A robot joint's brake catches a steel star on the motor shaft. To spare the brake pin, the star must slip on the shaft at about 2.2 N m. I need the friction element that goes on each side of the star, so two per joint, six per robot and 900 a year.

The shaft is 25 in diameter with a flat 0.7 deep. The star is hardened and ground, with a round 25.2 bore and a solid middle 44 across. A disc spring, 36 across, presses the stack together with 370 N, against a spacer ring 28.5 across at the other end. It loses little force over the first 0.2 mm of wear. Slip must happen only at the star's faces, not on the spring or the shaft. The joint is sealed and this space runs dry. Slips are rare: power failures at speed, or someone forcing a dead arm aside. Axial room is tight, at 1.2 mm for each element.

Two faces slip. With a friction coefficient near 0.2, 370 N and a mean radius of 15.3 mm, they give 0.2 x 370 x 2 x 0.0153 = 2.3 N m, close to the target. The load is not even: it enters under the spring's edge, at a radius of nearly 18 mm, and leaves over the spacer, at about 13.4 mm. The average of the two is 15.7 mm, so the sum holds. The exact slip has to be tried with a torque wrench.

Phosphor bronze against hardened steel runs dry without seizing, and the washer wears before the star does. The outside is 36, the same as the spring, so the spring's outer edge has metal under it. The washer at the other end is backed only by the spacer, over about 139 mm², which makes the pressure there 2.7 MPa. That is still low for bronze that slips so rarely.

The hole is D-shaped, 25.2 across with its flat 0.1 clear of the shaft's. The washer therefore turns with the shaft, and all slip stays at the star.

It is 1 mm thick, cut by laser from strip, which needs no punch for 900 a year. Tumbling then takes off the burr, which would otherwise score the star.

CAD program (CadQuery, mm):

```python
"""Large friction washer."""

import cadquery as cq

ring_d = 36
ball_d = 25
SHAFT_FLAT = 0.7
FRICTION_T = 1


def d_hole(d, play=0):
    """The hole for a shaft with a flat."""
    return (
        cq.Sketch()
        .circle((d + play) / 2)
        .push([(d + play / 2 - SHAFT_FLAT, 0)])
        .rect(d, d, mode="s")
        .reset()
    )


hole = cq.Workplane("XY").placeSketch(d_hole(ball_d, 0.2)).extrude(FRICTION_T)

result = cq.Workplane("XY").circle(ring_d / 2).extrude(FRICTION_T).cut(hole)
```
